- Carries a lathe spindle, its bearing housings and a water-cooled stator on the machine bed; 400 a year.
- Datum: the front housing's seat face, the spindle axis and the bed, 215 below the axis.
- Front housing: 220 spigot, 54 deep, six M8 on 235. Rear housing: 160 spigot from 299 to 334, eight M8 on 179. The two must be in line within 0.015.
- Stator jacket: 218 outside, from 61 to 293, held by six M5 on 203 from the rear, with a 5 pin on the same circle, 15 degrees from the bottom on the side away from the box. It takes water at 94 and returns it at 254.
- Water comes from the front housing's ring at 26, passes the rear housing's ring at 315 and leaves on top by a G1/8 port at 313.
- Bed bolts: M14 at 61, 211 and 264, rows 282 apart. On each side an M8 alignment screw, 15 above the bed, bears on the bolt at 61. The bed's alignment block takes two M8, 46 apart, 14 above the bed, at the datum face.
- Motor leads leave sideways at 306, into a box. It takes four M5, at 261 and 319, 23 above and below the axis, and one M5 for earth at 276, 20 above it.
- Load: 4.5 kN radial, 287 ahead of the datum; 3.5 kN axial.

The part has to keep two bearing bores in line and stay stiff under a cut far ahead of it. I cast it in GJL-300, which damps well, and at 400 a year a pattern with cores pays.

The 256 barrel leaves 19 of wall round the stator, and a 276 band stiffens the front bore. The rear wall is part of the casting, so both housing bores are ground in one set-up. The bores step down from 220 to 218, 190 and 160, and the stator goes in from the front.

The pedestal is hollow, with two cells and a 16 rib between them. The sole is relieved in the middle, so it bears on two strips 55 wide under the bolts. Pockets above the 28 thick feet give access to the bolt heads; they have draft and 20 corner radii for the sand. Water runs in 7 mm drillings with plugged mouths, which need no thin cores. Drains at the bottom let seepage out on both sides of the stator.

The model, in build123d:

```python
"""Headstock.

Stations run along x toward the tail, from the casting's front wall. The datum face is at x = -4,
so each station here is 4 less than in the brief. The bed is z = 0, and the spindle axis lies over y = 0.
Angles run from the top toward -y; the box is on the +y side.
"""

from math import radians, tan
from build123d import *

AXIS_HEIGHT = 215
EDGE = 1
LEAD_IN = 3
PITCH = {4: 0.7, 5: 0.8, 6: 1, 8: 1.25, 10: 1.5, 12: 1.75}
CLEARANCE = {4: 4.5, 5: 5.5, 6: 6.6, 8: 9, 14: 16}
HEAD = {4: 7, 5: 8.5, 6: 10, 8: 13}
THREAD_L = 12  # usual depth of the small blind threads
PORT_D, PORT_PITCH, PORT_DEPTH, PORT_SEAT = 9.73, 0.907, 8.5, 18  # ISO 228 G1/8
PLUG_D = 10
PLUG_PITCH = 1
PLUG_DEPTH = 11
GALLERY_D, LEAK_D, WEEP_D = 7, 5, 4
LENGTH, BARREL_D, BAND_D, BAND_L = 327, 256, 276, 39
BAND_DRAFT, BAND_FILLET = 2, 4  # the band's back
FRONT_SEAT_X, FRONT_SEAT_D = -4, 262
ROOT_FILLET = 2  # sand leaves no sharp inside corner
REAR_SEAT_X, REAR_SEAT_D = 330, 220
FOOT_HALF, FOOT_T, KNEE_Z, SHOULDER_Z = 160, 28, 59, 185
SOLE_HALF, SOLE_RELIEF = 105, 5
POCKET_X, POCKET_HALF, POCKET_R, POCKET_DRAFT = (19, 305), 105, 20, 2
POCKET_FILLET, RUN_OUT = 4, 0.2  # under the barrel, and how far a fillet runs out into its skin
FRONT_PAD_X, FRONT_PAD_HALF, FRONT_PAD_Z = (0, 101), 140, (164, 265)
REAR_PAD_X, REAR_PAD_HALF, REAR_PAD_Z = (250, LENGTH), 136, (SHOULDER_Z, 245)
BOX_PAD_X, BOX_PAD_Z = (238, LENGTH), (164, 272)
PADS = ((FRONT_PAD_X, -FRONT_PAD_HALF, FRONT_PAD_Z), (FRONT_PAD_X, FRONT_PAD_HALF, FRONT_PAD_Z),
        (REAR_PAD_X, -REAR_PAD_HALF, REAR_PAD_Z), (BOX_PAD_X, FRONT_PAD_HALF, BOX_PAD_Z))
PAD_FILLET = 6
WALL_SLOPE = (FOOT_HALF - REAR_PAD_HALF) / (SHOULDER_Z - KNEE_Z)
PAD_HOLES_X, PAD_HOLES_PITCH = 285, (47, 28)
STOP_PAD_W, STOP_PAD_TOP, STOP_PAD_FILLET, STOP_HOLES_PITCH, STOP_HOLES_Z = 100, 72, 3, 46, 14
CELLS_X, CELL_WALL, CELL_FILLET = ((22, 155), (171, 303)), 18, 6  # cored pedestal with a middle rib
BOLTS_X = (57, 207, 260)
BOLT_HALF = 141
BOLT_D = 14
ALIGN_Z = 15
ALIGN_THREAD = 8
LIFT_X, LIFT_THREAD = (17, 274.5), 10  # for lifting eyes
OUTLET_X = 309
OUTLET_SINK = 4
FRONT_BORE, JACKET_BORE, CHAMBER_D, REAR_BORE = 220, 218, 190, 160
BORE_STEP_X, REAR_WALL_X = 55, 295
PORT_RELIEF, PORT_RAMP = 0.6, 1.5  # depth and ramps of the grooves that keep passing O-rings off the cross holes' edges
FRONT_GALLERY, REAR_GALLERY = (118, 247), (112, 260)  # y and z
WINDOW_X, WINDOW, WINDOW_FLOOR = 302, (26, 36, 8.5), 85  # way out for the motor leads
FLANGE_SCREWS = (235, 6, 30)
CAVITY_X = 22
SPIGOT_END_X = 50
JACKET_END_X = 289
LEAKS_X = (69.5, LIFT_X[1])
SPIRAL_X = 90
SPIRAL_LEAD = 20
SPIRAL_TURNS = 8
SPIRAL_END_X = SPIRAL_X + SPIRAL_TURNS * SPIRAL_LEAD
JACKET_SCREWS, JACKET_PIN = (203, 6, 15), (203, 1, 165)
PIN_L = 50
PIN_SEAT_D = 4.99
REAR_SCREWS = (179, 8, 22.5)
SMALL_SINK = 5.5  # counterbores of the M5 screws
BOX_SCREWS = [(u, v) for u in (-45, 13) for v in (-23, 23)]
EARTH_AT = (-30, -20)
UP, DOWN = (Align.CENTER, Align.CENTER, Align.MIN), (Align.CENTER, Align.CENTER, Align.MAX)
BORE_AXIS = Plane((0, 0, AXIS_HEIGHT), x_dir=(0, 0, 1), z_dir=(1, 0, 0)).location
BOX_PAD = Plane((WINDOW_X, FRONT_PAD_HALF, AXIS_HEIGHT), x_dir=(1, 0, 0), z_dir=(0, 1, 0)).location


def section(zero, *corners):
    """Half section of a round piece, from corners given as (diameter, station)."""
    with BuildSketch(Plane.XZ) as sketch:
        Polygon(*[(d / 2, x - zero) for d, x in corners], align=None)
    return sketch.sketch


def port_relief(bore, x, hole, stock=0):
    """Corners of the ramped groove in which a cross hole meets a bore; its ramps run on through the stock."""
    flat, root = (hole + 1) / 2, bore + 2 * PORT_RELIEF
    reach, mouth = flat + PORT_RAMP * (1 + stock / PORT_RELIEF), bore - 2 * stock
    return (mouth, x - reach), (root, x - flat), (root, x + flat), (mouth, x + reach)


def drilled(d, depth):
    """A blind hole below z = 0, with the drill's point."""
    with BuildPart() as hole:
        revolve(section(0, (0, 0), (d, 0), (d, -depth), (0, -depth - 0.3 * d)), Axis.Z)
    return hole.part


def tapped(d, depth, pitch=None):
    """A blind thread below z = 0; the core hole runs three pitches further."""
    pitch = pitch or PITCH[d]
    with BuildPart() as hole:
        add(drilled(round(d - pitch, 1), depth + 3 * pitch))
        Cylinder(d / 2, depth, align=DOWN)
    return hole.part


def sunk(d, sink, depth):
    """Counterbore and clearance hole for a cap screw, below z = 0."""
    with BuildPart() as hole:
        Cylinder((HEAD[d] + 1) / 2, sink, align=DOWN)
        Cylinder(CLEARANCE[d] / 2, depth, align=DOWN)
    return hole.part


def rearward(pattern, z):
    """Places on a face that looks toward the tail."""
    circle, count, first = pattern
    return [Rot(0, 0, first + 360 * k / count) * Pos(circle / 2, 0, z) for k in range(count)]


def forward(pattern, z):
    """Places on a face that looks toward the nose."""
    return [place * Rot(180, 0, 0) for place in rearward(pattern, z)]


def radial(angle, radius, z):
    """A place on a round face, looking outward."""
    return Rot(0, 0, angle) * Pos(radius, 0, z) * Rot(0, 90, 0)


def flank(x, y, z):
    """A place on either side of the headstock, looking outward."""
    return Pos(x, y, z) * Rot(90 if y < 0 else -90, 0, 0)


def pedestal_outline():
    with BuildSketch(Plane.YZ) as outline:
        Polygon((0, SOLE_RELIEF), (SOLE_HALF - SOLE_RELIEF, SOLE_RELIEF), (SOLE_HALF, 0), (FOOT_HALF, 0),
                (FOOT_HALF, KNEE_Z), (REAR_PAD_HALF, SHOULDER_Z), (0, SHOULDER_Z), align=None)
        mirror(about=Plane.YZ)
    return outline.sketch


def bolt_pocket(side, bottom=FOOT_T):
    """The hollow over the foot on one side; its back leans like the end walls."""
    lean = (FOOT_HALF - POCKET_HALF) * tan(radians(POCKET_DRAFT))
    front, rear = POCKET_X
    back, mouth = side * (POCKET_HALF + (FOOT_T - bottom) * WALL_SLOPE), side * (2 * FOOT_HALF - POCKET_HALF)
    with BuildPart() as pocket:
        with BuildSketch(Plane.XY.offset(bottom)) as floor:
            Polygon((front + lean, back), (rear - lean, back), (rear + lean, mouth), (front - lean, mouth), align=None)
            fillet(floor.vertices(), POCKET_R)
        extrude(amount=SHOULDER_Z, dir=Vector(0, -side * WALL_SLOPE, 1).normalized())
        with Locations(BORE_AXIS):
            Cylinder(BARREL_D / 2 - RUN_OUT, LENGTH, align=UP, mode=Mode.SUBTRACT)
        roof = pocket.faces().filter_by(GeomType.CYLINDER).sort_by(SortBy.AREA)[-1]
        fillet([edge for edge in roof.edges() if edge.center().Z < SHOULDER_Z], POCKET_FILLET)
    return pocket.part


def pedestal_cell(front, rear, bottom=0):
    """A cored hollow of the pedestal, open to the bed."""
    with BuildPart() as cell:
        for z in (bottom, SHOULDER_Z):
            with BuildSketch(Plane(((front + rear) / 2, 0, z))):
                RectangleRounded(rear - front, 2 * (POCKET_HALF - CELL_WALL - (z - FOOT_T) * WALL_SLOPE), 12)
        loft(ruled=True)
        with Locations(BORE_AXIS):
            Cylinder(BARREL_D / 2 + 1, LENGTH, align=UP, mode=Mode.SUBTRACT)
        fillet(cell.faces().filter_by(GeomType.CYLINDER).sort_by(SortBy.AREA)[-1].edges(), CELL_FILLET)
    return cell.part


def pedestal():
    """Foot, end walls and the stand under the barrel."""
    with BuildPart() as stand:
        extrude(pedestal_outline(), LENGTH)
        add([bolt_pocket(side) for side in (-1, 1)], mode=Mode.SUBTRACT)
    return stand.part


def front_band():
    """The barrel's thick end round the front bearings, and the flange's seat."""
    root, end = BAND_L + BAND_DRAFT, BAND_L + 3 * BAND_FILLET
    skin = BARREL_D / 2 - RUN_OUT
    with BuildPart() as ring:
        with BuildSketch(Plane.XZ) as outline:
            Polygon((0, FRONT_SEAT_X), (FRONT_SEAT_D / 2, FRONT_SEAT_X), (FRONT_SEAT_D / 2, 0), (BAND_D / 2, 0), (BAND_D / 2, BAND_L),
                    (skin, root), (skin, end), (0, end), align=None)
            fillet(outline.vertices().group_by(Axis.Y)[-2], BAND_FILLET)
            fillet(outline.vertices().group_by(Axis.Y)[1].sort_by(Axis.X)[0], ROOT_FILLET)
        revolve(axis=Axis.Z)
    return ring.part


def stop_pad_outline():
    """The pad that the bed's alignment block bears on."""
    with BuildSketch(Plane.YZ) as outline:
        with Locations((0, SOLE_RELIEF)):
            Rectangle(STOP_PAD_W, STOP_PAD_TOP - SOLE_RELIEF, align=(Align.CENTER, Align.MIN))
        fillet(outline.vertices().group_by(Axis.Y)[-1], 10)
    return outline.sketch


def cast_corners(casting):
    """The sharp inside corners between the casting's walls, pads and band."""
    faces = {}
    for face in casting.faces():
        for edge in face.edges():
            faces.setdefault(edge, []).append(face)

    def hollow(edge):
        middle = edge @ 0.5
        one, *others = (face.normal_at(middle) for face in faces[edge])
        return any(one.get_angle(other) > 25 and casting.is_inside(middle + 0.2 * (one - other)) for other in others)

    corners = casting.edges().filter_by_position(Axis.Z, 2 * SOLE_RELIEF, 2 * AXIS_HEIGHT).filter_by(hollow)
    behind_band = corners.filter_by_position(Axis.X, BAND_L, 2 * BAND_L).filter_by_position(Axis.Z, 0, AXIS_HEIGHT)
    return [edge for edge in corners if edge not in behind_band]


def headstock_casting():
    """The headstock's outer form, before any bore or hole."""
    with BuildPart() as casting:
        with Locations(BORE_AXIS * Rot(0, 0, 180)):
            Cylinder(BARREL_D / 2, LENGTH, align=UP)
        for (x0, x1), y, (z0, z1) in PADS:
            with Locations(((x0 + x1) / 2, y / 2, (z0 + z1) / 2)):
                Box(x1 - x0, abs(y), z1 - z0)
        roots = casting.faces().filter_by(GeomType.CYLINDER).edges()
        fillet([e for e in roots if 1 < e.center().X < LENGTH - 1 and abs(e.center().Y) > 1], PAD_FILLET)
        add(pedestal())
        extrude(stop_pad_outline(), FRONT_SEAT_X)
        roots = casting.edges().filter_by_position(Axis.X, -0.1, 0.1).filter_by_position(Axis.Z, SOLE_RELIEF + 1, STOP_PAD_TOP + 1)
        fillet(roots.filter_by_position(Axis.Y, -STOP_PAD_W, STOP_PAD_W), STOP_PAD_FILLET)
        with Locations(BORE_AXIS * Rot(0, 0, 180)):
            add(front_band())
        fillet(cast_corners(casting.solid()), ROOT_FILLET)
        with Locations(BORE_AXIS * Rot(0, 0, 180)):
            Cylinder(REAR_SEAT_D / 2, REAR_SEAT_X, align=UP)
        add([pedestal_cell(*cell) for cell in CELLS_X], mode=Mode.SUBTRACT)
    return casting.part


OUTLET_PORT = BORE_AXIS * radial(0, BARREL_D / 2 - OUTLET_SINK, OUTLET_X)
OUTLET_DEPTH = (BARREL_D - REAR_BORE) / 2
GALLERIES = [
    (Pos(FRONT_SEAT_X, *FRONT_GALLERY) * Rot(0, -90, 0), SPIRAL_X - FRONT_SEAT_X + 3),
    (flank(CAVITY_X, FRONT_PAD_HALF, FRONT_GALLERY[1]), 40),
    (flank(SPIRAL_X, FRONT_PAD_HALF, FRONT_GALLERY[1]), 40),
    (Pos(LENGTH, *REAR_GALLERY) * Rot(0, 90, 0), LENGTH - SPIRAL_END_X + 3),
    (flank(SPIRAL_END_X, FRONT_PAD_HALF, REAR_GALLERY[1]), 46),
    (flank(OUTLET_X, FRONT_PAD_HALF, REAR_GALLERY[1]), 80),
]
BOLTS = [Pos(x, side * BOLT_HALF, FOOT_T) for side in (-1, 1) for x in BOLTS_X]
ALIGNERS = [flank(BOLTS_X[0], side * FOOT_HALF, ALIGN_Z) for side in (-1, 1)]
LIFT_EYES = [BORE_AXIS * radial(0, BAND_D / 2 + 0.5, LIFT_X[0]), BORE_AXIS * radial(0, BARREL_D / 2, LIFT_X[1])]
LEAK_DRAINS = [BORE_AXIS * radial(180, BARREL_D / 2, x) for x in LEAKS_X]  # tell-tales between the jacket's seals
FRONT_DRAIN = BORE_AXIS * radial(180, BARREL_D / 2, SPIGOT_END_X)  # lets seepage and condensate out ahead of the stator
MOTOR_DRAIN = BORE_AXIS * radial(180, BARREL_D / 2, REAR_WALL_X - 2.5)  # and behind it
CROSS_HOLES = [(FRONT_BORE, CAVITY_X, GALLERY_D), (FRONT_BORE, SPIGOT_END_X, LEAK_D), (JACKET_BORE, LEAKS_X[0], LEAK_D),
               (JACKET_BORE, SPIRAL_X, GALLERY_D), (JACKET_BORE, SPIRAL_END_X, GALLERY_D), (JACKET_BORE, LEAKS_X[1], LIFT_THREAD),
               (REAR_BORE, OUTLET_X, GALLERY_D)]
HEADSTOCK_THREADS = [
    ([flank(PAD_HOLES_X, -REAR_PAD_HALF, AXIS_HEIGHT) * spot for spot in GridLocations(*PAD_HOLES_PITCH, 2, 2)], 6, 10),
    ([Pos(FRONT_SEAT_X, side * STOP_HOLES_PITCH / 2, STOP_HOLES_Z) * Rot(0, -90, 0) for side in (-1, 1)], 8, 12),
    ([BORE_AXIS * place for place in forward(FLANGE_SCREWS, FRONT_SEAT_X)], 8, 16),
    ([BORE_AXIS * place for place in rearward(REAR_SCREWS, REAR_SEAT_X)], 8, 16),
    (LIFT_EYES[:1], LIFT_THREAD, 17),
]

with BuildPart() as headstock:
    add(headstock_casting())
    bores = section(
        0, (0, FRONT_SEAT_X), (FRONT_BORE + 2 * EDGE, FRONT_SEAT_X), (FRONT_BORE, FRONT_SEAT_X + LEAD_IN), (FRONT_BORE, BORE_STEP_X),
        (JACKET_BORE, BORE_STEP_X + LEAD_IN), (JACKET_BORE, JACKET_END_X), (CHAMBER_D, JACKET_END_X), (CHAMBER_D, REAR_WALL_X),
        (REAR_BORE, REAR_WALL_X), (REAR_BORE, REAR_SEAT_X - LEAD_IN), (REAR_BORE + 2 * EDGE, REAR_SEAT_X), (0, REAR_SEAT_X))
    revolve(BORE_AXIS * bores, Axis.Z.located(BORE_AXIS), mode=Mode.SUBTRACT)
    for cross_hole in CROSS_HOLES:
        revolve(BORE_AXIS * section(0, *port_relief(*cross_hole)), Axis.Z.located(BORE_AXIS), mode=Mode.SUBTRACT)
    with Locations(*BOLTS):
        Cylinder(CLEARANCE[BOLT_D] / 2, FOOT_T, align=DOWN, mode=Mode.SUBTRACT)
    with Locations(*ALIGNERS):
        Cylinder(ALIGN_THREAD / 2, FOOT_HALF - BOLT_HALF, align=DOWN, mode=Mode.SUBTRACT)
    for mouths, d, depth in HEADSTOCK_THREADS:
        with Locations(*mouths):
            add(tapped(d, depth), mode=Mode.SUBTRACT)
    with Locations(BORE_AXIS):
        with Locations(*rearward(JACKET_SCREWS, REAR_SEAT_X)):
            add(sunk(5, SMALL_SINK, REAR_SEAT_X - JACKET_END_X), mode=Mode.SUBTRACT)
        with Locations(*rearward(JACKET_PIN, REAR_SEAT_X)):
            Cylinder(PIN_SEAT_D / 2, PIN_L, align=DOWN, mode=Mode.SUBTRACT)
    with Locations(LIFT_EYES[1]):
        Hole(LIFT_THREAD / 2, BARREL_D - JACKET_BORE)
    with Locations(FRONT_DRAIN, *LEAK_DRAINS):
        Hole(LEAK_D / 2, BARREL_D - JACKET_BORE)
    with Locations(MOTOR_DRAIN):
        Hole(WEEP_D / 2, BARREL_D - JACKET_BORE)
    with Locations(OUTLET_PORT):
        Cylinder(PORT_SEAT / 2, 2 * OUTLET_SINK, align=UP, mode=Mode.SUBTRACT)
        add(tapped(PORT_D, PORT_DEPTH, PORT_PITCH), mode=Mode.SUBTRACT)
        add(drilled(GALLERY_D, OUTLET_DEPTH), mode=Mode.SUBTRACT)
    for mouth, depth in GALLERIES:
        with Locations(mouth):
            add(drilled(GALLERY_D, depth), mode=Mode.SUBTRACT)
            add(tapped(PLUG_D, PLUG_DEPTH, PLUG_PITCH), mode=Mode.SUBTRACT)
    with BuildSketch(Plane(BOX_PAD)):
        RectangleRounded(*WINDOW)
    extrude(amount=WINDOW_FLOOR - FRONT_PAD_HALF, mode=Mode.SUBTRACT)
    with Locations(BOX_PAD), Locations(*BOX_SCREWS, EARTH_AT):
        add(tapped(5, THREAD_L), mode=Mode.SUBTRACT)

result = headstock.part
```
